In a rising-clamp terminal, this part is drawn up by a screw and squeezes the wire against a fixed contact. Heights count from the board, Y from the screw axis toward the wire, in mm.

- Wire up to 2.5 mm²; it comes through an opening 2.4 wide, from height 2.95 to 5.45
- Contact: a bar 2.2 wide that passes through the part, underside at 5.45, top at 6.65, tip at Y 3.25
- Screw M2.5 x 0.45, 4.5 long, standing on the contact; tightened with 0.5 N m
- Travel: 2.5, from fully open to closed
- Pocket that guides it: 4.35 wide and 4.75 long at the board, 4.14 x 4.54 at height 11; ahead of it a slot 2.6 wide runs to Y 3.4
- A wire must not slip in beneath the raised part
- Nine in each power supply, 1.8 million a year

At 1.8 million a year a strip part pays for its die. The cage is blanked from 0.7 mm DC01 steel, folded round a mandrel, tapped, case hardened and nickel plated.

It is a closed box, 4 mm wide and 4.4 mm long outside, so the pocket guides it and keeps it from turning. Inside it is 3.7 mm high: 1.2 for the contact and 2.5 for the wire.

The strip's ends lap over each other in the roof. That gives the thread 1.4 mm, about three pitches, where one layer would give 1.6; the lower layer stops a little short of the full circle. With a friction factor of 0.2 the screw pulls with 0.5 / (0.2 x 0.0025) = 1000 N, hence the hardened thread. Whether the floor bears that is to be tested.

A skirt hangs from the front of the floor. It is 2.7 mm long against 2.5 mm of travel, so it still blocks the opening when the cage is fully raised.

The part in OpenSCAD (millimetres):

```openscad
// Cage. Folded from strip, its ends lapped to carry the thread; the skirt shuts the entry below it as it rises.

$fn = 96;

PORT_Z = 5.8;
PCB = 1.6;
ENTRY_Z = PORT_Z - PCB;
CAGE_W = 4;
CAGE_L = 4.4;
CAGE_T = 0.7;
CAGE_R = 0.35;
OPENING = 2.5;
SKIRT_L = 2.7;
CONTACT_T = 1.2;
SCREW_D = 2.5;
SCREW_L = 4.5;
CAGE_BORE = CAGE_W - 2 * CAGE_T;
CAGE_FLOOR = ENTRY_Z - OPENING / 2;
CONTACT_Z = ENTRY_Z + OPENING / 2;
CONTACT_TIP = CAGE_L / 2 + CAGE_R + CAGE_T;
CONTACT_TOP = CONTACT_Z + CONTACT_T;
CAGE_SIDE = (CAGE_W - CAGE_T) / 2;
CAGE_FLAT = CAGE_BORE / 2 - CAGE_R;

// the middle of the strip
SKIRT_PATH = [
    [0, CAGE_FLOOR - CAGE_T / 2],
    [CONTACT_TIP - CAGE_T / 2, CAGE_FLOOR - CAGE_T / 2],
    [CONTACT_TIP - CAGE_T / 2, CAGE_FLOOR - SKIRT_L]
];
INNER_PATH = [
    [-CAGE_FLAT, CONTACT_TOP + CAGE_T / 2],
    [CAGE_SIDE, CONTACT_TOP + CAGE_T / 2],
    [CAGE_SIDE, CAGE_FLOOR - CAGE_T / 2],
    SKIRT_PATH[0]
];
OUTER_PATH = [
    SKIRT_PATH[0],
    [-CAGE_SIDE, CAGE_FLOOR - CAGE_T / 2],
    [-CAGE_SIDE, CONTACT_TOP + 1.5 * CAGE_T],
    [CAGE_W / 2, CONTACT_TOP + 1.5 * CAGE_T]
];

function heading(a, b) = (b - a) / norm(b - a);
function left(v) = [-v[1], v[0]];

// A square bend at p, from heading a to heading b, d to the left of the path
function bend(p, a, b, r, d) =
    let (centre = p + r * (b - a),
         rho = r - d * (left(a) * b),
         steps = $fn / 4)
    [for (i = [0 : steps])
        let (t = 90 * i / steps)
        centre + rho * (a * sin(t) - b * cos(t))];

// One face of the strip, d to the left of the path
function side(path, r, d) =
    let (n = len(path))
    [
        path[0] + d * left(heading(path[0], path[1])),
        for (i = [1 : n - 2])
            each bend(path[i], heading(path[i - 1], path[i]),
                      heading(path[i], path[i + 1]), r, d),
        path[n - 1] + d * left(heading(path[n - 2], path[n - 1]))
    ];

module strip(path) {
    r = CAGE_R + CAGE_T / 2;
    a = side(path, r, CAGE_T / 2);
    b = side(path, r, -CAGE_T / 2);
    polygon(concat(a, [for (i = [len(b) - 1 : -1 : 0]) b[i]]));
}

module cage() {
    difference() {
        union() {
            rotate([90, 0, 0])
                linear_extrude(height = CAGE_L, center = true)
                    union() {
                        strip(INNER_PATH);
                        strip(OUTER_PATH);
                    }
            rotate([90, 0, 90])
                linear_extrude(height = 2 * CAGE_FLAT, center = true)
                    strip(SKIRT_PATH);
        }
        translate([0, 0, CONTACT_Z])
            cylinder(d = SCREW_D, h = SCREW_L);
    }
}

cage();
```
